- Carries a lift motor at the end of a drone's rotor arm. Four on each aircraft, 2,400 a year.
- Datum: the motor's axis, where it crosses the arm's axis at a right angle.
- The arm is a carbon tube, 20 mm outside with a 1 mm wall, which ends 12 mm short of the datum. A 2 mm hole in its side, 24 mm from the datum, marks the right angle of roll.
- The motor stands above the arm on four M3 screws from below, on a 25 mm circle. Its base is 44 mm across. On the two front mounts it stands on aluminium spacers, 6 mm across and 14 mm high, and an oval rubber grommet for a 13 x 7 mm slot guards the leads.
- Three motor leads, 2.6 mm each, come out of the tube's end and rise to the motor 16.5 mm beyond the datum.
- Loads: 38 N upward along the motor's axis and 0.74 N·m about it, with vibration up to 8,900 rpm.
- The mount must come off for repair, and the tube must not be crushed.

The motor's axis must stand square to the tube and stay so under vibration. I mill plate and collar from one block of 6061-T6, bore first, so that the face is cut true to it.

The plate is 46 mm across and 2.5 mm thick. It bends most where the collar begins, 16 mm from the axis: 38 × 16 = 608 N·mm on a section 33 mm wide, or 18 MPa.

The collar grips 16 mm of the tube. It is bored to 20.04 mm and slit by 2.5 mm underneath, and two M3 screws close it. That spreads the grip all round the thin wall. I set them with thread lock at 0.3 N·m, no more: 0.3 / (0.2 × 0.003) = 500 N each. Together they squeeze the wall with 1,000 / (16 × 1) = 63 MPa at most, and carbon laminate bears about 200 MPa across its fibres. The usual 1.2 N·m would make it 250 MPa and could crush the tube. A lug only 12 mm wide takes these screws and saves weight.

Friction alone could let the mount roll on the tube. An M2 screw through the collar's side therefore puts its tip into the tube's hole. A slot of 13 x 7 mm beyond the axis lets the leads rise.

The model, in build123d:

```python
"""Motor mount. The motor's plate on a slit collar."""

from build123d import *

BOOM = 20
MOUNT_D, MOUNT_Z, MOUNT_THICK, MOUNT_HOLE, LEAD_SLOT = 46, 10.5, 2.5, 10, (13, 7)
CLAMP_Y, CLAMP_WIDTH, CLAMP_LUG, CLAMP_Z, CLAMP_SCREWS, SLIT = (-16, -32), 25, 12, (-11.5, -18), (-20.5, -27.5), 2.5
CLAMP_SCREW_Z, MOUNT_KEY_Y = -14.5, -24  # the tip of an M2 screw in the collar stands in a hole of the arm, and clocks the mount
LIFT_PCD = 25
LEAD_SLOT_Y = 16.5
ON_Y = Plane((0, 0, 0), x_dir=(1, 0, 0), z_dir=(0, -1, 0))  # x and z, seen from behind


def outline(plane, points, radius=0):
    """A polygon on the plane, its corners rounded."""
    with BuildSketch(plane) as sketch:
        Polygon(*points, align=None)
        if radius:
            fillet(sketch.vertices(), radius)
    return sketch.sketch


def window(plane, u0, u1, v0, v1, radius=0):
    """A rectangle on the plane, by its limits."""
    return outline(plane, [(u0, v0), (u1, v0), (u1, v1), (u0, v1)], radius)


def discs(plane, diameter, *centres):
    with BuildSketch(plane) as sketch:
        with Locations(*centres):
            Circle(diameter / 2)
    return sketch.sketch


def cut_out(u0, u1, v0, v1, radius=0, mode=Mode.SUBTRACT):
    """A rectangle taken from, or added to, the sketch that is being drawn."""
    with Locations(((u0 + u1) / 2, (v0 + v1) / 2)):
        if radius:
            RectangleRounded(abs(u1 - u0), abs(v1 - v0), radius, mode=mode)
        else:
            Rectangle(abs(u1 - u0), abs(v1 - v0), mode=mode)


def mount_plan():
    with BuildSketch() as plan:
        Circle(MOUNT_D / 2)
        cut_out(-CLAMP_WIDTH / 2, CLAMP_WIDTH / 2, CLAMP_Y[1], 0, mode=Mode.ADD)
        fillet(plan.vertices().filter_by(lambda v: CLAMP_Y[1] + 1 < v.Y < -10), 8)
    return plan.sketch


(front, rear), (step, bottom) = CLAMP_Y, CLAMP_Z
with BuildPart() as mount:
    extrude(Pos(0, 0, MOUNT_Z) * mount_plan(), MOUNT_THICK)
    extrude(window(Plane.XY.offset(step), -CLAMP_WIDTH / 2, CLAMP_WIDTH / 2, rear, front), MOUNT_Z - step)
    extrude(window(Plane.XY.offset(bottom), -CLAMP_LUG / 2, CLAMP_LUG / 2, rear, front), step - bottom)
    extrude(discs(ON_Y, BOOM + 0.04, (0, 0)), -rear, mode=Mode.SUBTRACT)
    extrude(window(Plane.XY, -SLIT / 2, SLIT / 2, rear, front), bottom, mode=Mode.SUBTRACT)
    screws = [(y, CLAMP_SCREW_Z) for y in CLAMP_SCREWS]
    extrude(discs(Plane.YZ, 3.4, *screws), CLAMP_LUG, mode=Mode.SUBTRACT)
    extrude(discs(Plane.YZ, 3, *screws), -CLAMP_LUG, mode=Mode.SUBTRACT)  # M3
    extrude(discs(Plane.YZ, 2, (MOUNT_KEY_Y, 0)), CLAMP_WIDTH, mode=Mode.SUBTRACT)  # M2
    with BuildSketch(Plane.XY.offset(MOUNT_Z)):
        Circle(MOUNT_HOLE / 2)
        with PolarLocations(LIFT_PCD / 2, 4, 45):
            Circle(1.7)
        with Locations((0, LEAD_SLOT_Y)):
            SlotOverall(*LEAD_SLOT)
    extrude(amount=MOUNT_THICK, mode=Mode.SUBTRACT)

result = mount.part
```
